This gear turns the slow shaft of a solar-driven model at one ninth of motor speed. Heights count from the underside of a 3.2 mm flange on the shaft, against which the gear seats from below.

- Shaft: 2 mm, knurled to about 2.1 mm.
- Pinion: 8 teeth, module 0.5, 20 degrees, profile shift +0.5, axis 20 mm away, from -3.2 to +0.4 mm.
- Under the pinion, a 28.4 mm disc turns on the same axis, its top at -3.2 mm.
- The lower bearing's top is at -8 mm. The gear must keep that bearing in place, yet leave it 0.8 mm free.
- Shaft and gear may rise 0.8 mm and must stay in mesh.
- Room: 19.5 mm radius.
- Torque 1 mN m; must turn back freely; 20 N pull along the shaft.
- Indoors, three years of daylight running. 20,000 a year.

Nine to one on an 8-tooth pinion means 72 teeth. The pinion is shifted by +0.5, so this gear takes -0.5 and the 20 mm centre distance stays standard. The tip diameter is 36.5 mm.

Tooth load is only 1 / 18 = 0.06 N, so low friction decides the material, not strength. That points to moulded acetal. Teeth are thinned by 0.1 mm for backlash.

The face is 2 mm wide. It clears the disc below by 1.2 mm, and with the shaft fully raised 1.6 mm is still in mesh. Inside the rim the web is 1 mm thick.

A slim 4.4 mm hub reaches down past the edge of the disc and ends 0.8 mm above the lower bearing, which it keeps in. Less the 0.3 mm lead-in at the top, that gives 6.9 mm of length on the knurl, in a 1.98 mm bore, to resist the pull.

CAD program (FreeCAD, mm):

```python
"""Output gear. z = 0 is its top face; the hub points down"""

import math
import FreeCAD as App
import Part
from FreeCAD import Vector

WALL = 1
DRAFT = 1
LEAD_IN = 0.3
ROOT_R = 0.4
KNURL_PRESS = 0.02
SHAFT_D = 2
END_FLOAT = 0.8
CUP_HEIGHT = 4.4
MODULE = 0.5
PRESSURE_ANGLE = 20
GEAR_TEETH = 72
SHIFT = 0.5
BACKLASH = 0.1
GEAR_Z = 11.4
GEAR_FACE = 2
GEAR_WEB = 1
GEAR_RIM_BORE = 32
GEAR_HUB_D = 4.4
GEAR_TOP, GEAR_HUB_Z = GEAR_Z + GEAR_FACE, WALL + CUP_HEIGHT + END_FLOAT


def polar(radius, degrees):
    return Vector(radius * math.cos(math.radians(degrees)), radius * math.sin(math.radians(degrees)), 0)


def lean(height):
    """What a moulded face falls back over its height."""
    return height * math.tan(math.radians(DRAFT))


def drafted(d, height, z, direction):
    """A moulded post, or the hole of a core, d across at its root."""
    return Part.makeCone(d / 2, d / 2 - lean(height), height, Vector(0, 0, z), direction)


def seat(d, floor, mouth, lead_in=LEAD_IN):
    """A seat with a lead-in at its mouth."""
    points = [(0, floor), (d / 2, floor), (d / 2, mouth - math.copysign(lead_in, mouth - floor)), (d / 2 + lead_in, mouth), (0, mouth), (0, floor)]
    section = Part.Face(Part.makePolygon([Vector(r, 0, z) for r, z in points]))
    return section.revolve(Vector(0, 0, 0), Vector(0, 0, 1), 360)


def gear_outline(teeth, shift, addendum=1, backlash=0):
    """Involute teeth, the first on +x."""
    pressure, pitch_r = math.radians(PRESSURE_ANGLE), MODULE * teeth / 2
    base_r, root_r, tip_r = pitch_r * math.cos(pressure), pitch_r + MODULE * (shift - 1.25), pitch_r + MODULE * (shift + addendum)
    thickness = MODULE * (math.pi / 2 + 2 * shift * math.tan(pressure)) - backlash
    step = 360 / teeth

    def flank(radius, side, turn):
        roll = math.acos(min(1, base_r / radius))
        return polar(radius, turn + side * math.degrees(thickness / (2 * pitch_r) + math.tan(pressure) - pressure - math.tan(roll) + roll))

    edges = []
    for i in range(teeth):
        turn = i * step
        rising = [flank(r, -1, turn) for r in (root_r, (root_r + tip_r) / 2, tip_r)]
        falling = [flank(r, 1, turn) for r in (tip_r, (root_r + tip_r) / 2, root_r)]
        edges += [
            Part.Arc(*rising).toShape(),
            Part.LineSegment(rising[-1], falling[0]).toShape(),
            Part.Arc(*falling).toShape(),
            Part.Arc(falling[-1], polar(root_r, turn + step / 2), flank(root_r, -1, turn + step)).toShape(),
        ]
    return Part.Face(Part.Wire(edges))


teeth, hub = gear_outline(GEAR_TEETH, -SHIFT, backlash=BACKLASH), GEAR_TOP - GEAR_HUB_Z
gear = teeth.extrude(Vector(0, 0, -GEAR_FACE))
gear = gear.cut(drafted(GEAR_RIM_BORE, GEAR_FACE - GEAR_WEB, -GEAR_FACE, Vector(0, 0, 1)))
gear = gear.fuse(drafted(GEAR_HUB_D, hub - GEAR_WEB, -GEAR_WEB, Vector(0, 0, -1))).removeSplitter()

# the web's underside: its circles at the rim and at the hub
web_edges = [e for e in gear.Edges if all(abs(v.Z + GEAR_WEB) < 1e-4 for v in e.Vertexes)]
gear = gear.makeFillet(ROOT_R, web_edges)
gear = gear.cut(seat(SHAFT_D - KNURL_PRESS, -hub, 0))

result = gear
Part.show(result)
```
